A plain pivot pin sticks out of a fork's lug at each end, and something there must stop it from sliding out. Design that piece; one serves each end, so 120,000 are needed a year.

Distances along the pin are from the lug's flat outer face:
- The pin is 9.97 mm across. Its groove is 8 mm across and runs from 0.4 to 1.4 mm. The pin ends at 4.9 mm with a 1 mm x 45° chamfer.
- The lug is round above the pin, 8.3 mm radius, and continues downward as a flat face.

Requirements:
- Goes on straight across the pin by thumb, with at most 30 N, and comes off without tools.
- Cannot leave by itself, in either direction across the pin.
- Limits the pin's float to under 0.5 mm each way when it bears on the flat of the lug.
- May turn with the pin. Stays within 10 mm of the lug face and 20 mm of the pin axis.
- Sees only stray end thrust, none of the working load.
- Lives in damp factory air.

One folded strip can do both jobs: a fork in the groove stops the pin, and a sprung leaf over the pin's end stops the fork. I stamp and form it from soft 0.4 mm spring strip, then harden, zinc plate and bake it.

The fork's slot is 8.2 mm wide and catches nearly 0.9 mm of the pin's head on each side. Its back bows 0.7 mm toward the lug, leaving 1.4 - 0.4 - 0.7 = 0.3 mm of float.

The leaf has a 10.4 mm eye that drops round the head, so its end bar blocks the way back. The bar turns up into a lip that climbs the chamfer and later serves the fingernail. The tips reach 12.9 mm from the axis and the lip about 10.3, so the fork engages first.

The latch lifts about 3.5 mm. A window through the 1.6 mm radius loop leaves two 4.9 mm straps to bend. I estimate 14 to 20 N to fit it, to be tested.

CAD program (build123d, mm):

```python
"""Clip. Its z axis is the pin's axis, pointing away from the lug, and its fork opens toward +x.

z = 0 is the fork's face toward the lug, 1 mm out from the lug's face when the fork bears on the pin's head.
"""

from math import cos, radians
from build123d import *

GROOVE_D = 8
STRIP, CLIP_W = 0.4, 18
FORK_L, TIP_L, TIP_ANGLE, TIP_R = 8.8, 4, 5, 1.2  # a little long, so that the tips are in the groove before the lip meets the pin
BOW_X, BOW_ANGLE, BACK_L = 2, 7, 5.5  # the bow takes up the end play between groove and lug
LEAF_L, LEAF_SLOPE = 13.4, 10.2
LIP_L, LIP_ANGLE, LIP_R = 4.2, 57, 3  # the lip rides up the chamfer of the pin
BEND_R = LOOP_R = 4 * STRIP
SLOT_W, OVERTRAVEL = GROOVE_D + 0.2, 0.3  # the slot runs on past the pin, so that the latch always drops
EYE_D = 10.4
WINDOW_X, WINDOW_R = 6.5, 1
LOOP_ANGLE = 180 + BOW_ANGLE + LEAF_SLOPE
LOOP_CENTRE = Vector(-BOW_X, 0, -BEND_R) + Vector(-BACK_L, 0, BEND_R + STRIP + LOOP_R).rotate(Axis.Y, -BOW_ANGLE)
LATCH = Plane(LOOP_CENTRE).rotated((0, LEAF_SLOPE, 0)).offset(LOOP_R)  # underside of the latch leaf, from its root
EYE_AT = -LATCH.origin.X / cos(radians(LEAF_SLOPE))

with BuildPart() as clip:
    # Side view along the strip's middle: fork and tips, then bowed back, loop, latch leaf and lip
    with BuildSketch(Plane.XZ):
        with BuildLine():
            fork = Line((-BOW_X, STRIP / 2), (FORK_L, STRIP / 2))
            knee = JernArc(fork @ 1, fork % 1, BEND_R + STRIP / 2, -TIP_ANGLE)
            PolarLine(knee @ 1, TIP_L, direction=knee % 1)
            bow = JernArc(fork @ 0, -(fork % 0), BEND_R + STRIP / 2, BOW_ANGLE)
            back = PolarLine(bow @ 1, BACK_L, direction=bow % 1)
            loop = JernArc(back @ 1, back % 1, LOOP_R + STRIP / 2, -LOOP_ANGLE)
            leaf = PolarLine(loop @ 1, LEAF_L, direction=loop % 1)
            heel = JernArc(leaf @ 1, leaf % 1, BEND_R + STRIP / 2, LIP_ANGLE)
            PolarLine(heel @ 1, LIP_L, direction=heel % 1)
        trace(line_width=STRIP)
    extrude(amount=CLIP_W / 2, both=True)

    # Window through the loop
    with BuildSketch():
        with Locations((-WINDOW_X, 0)):
            RectangleRounded(BACK_L, SLOT_W, WINDOW_R, align=(Align.MAX, Align.CENTER))
    extrude(amount=CLIP_W, both=True, mode=Mode.SUBTRACT)

    # Fork slot, which sits in the pin's groove
    with BuildSketch(Plane.XY.offset(STRIP)):
        SlotCenterPoint((CLIP_W / 2, 0), (-OVERTRAVEL, 0), SLOT_W)
    extrude(amount=-TIP_L, mode=Mode.SUBTRACT)

    # Keyhole in the latch leaf, which snaps over the pin's head
    with BuildSketch(LATCH):
        with Locations((EYE_AT, 0)):
            Circle(EYE_D / 2)
            Rectangle(EYE_AT, SLOT_W, align=(Align.MAX, Align.CENTER))
    extrude(amount=STRIP, mode=Mode.SUBTRACT)

    # Rounded corners of the tips and the lip
    corners = clip.edges().filter_by(lambda e: abs(e.length - STRIP) < 0.01).sort_by(Axis.X)[-6:].sort_by(Axis.Z)
    fillet(corners[:4], TIP_R)
    fillet(corners[4:], LIP_R)

result = clip.part
```
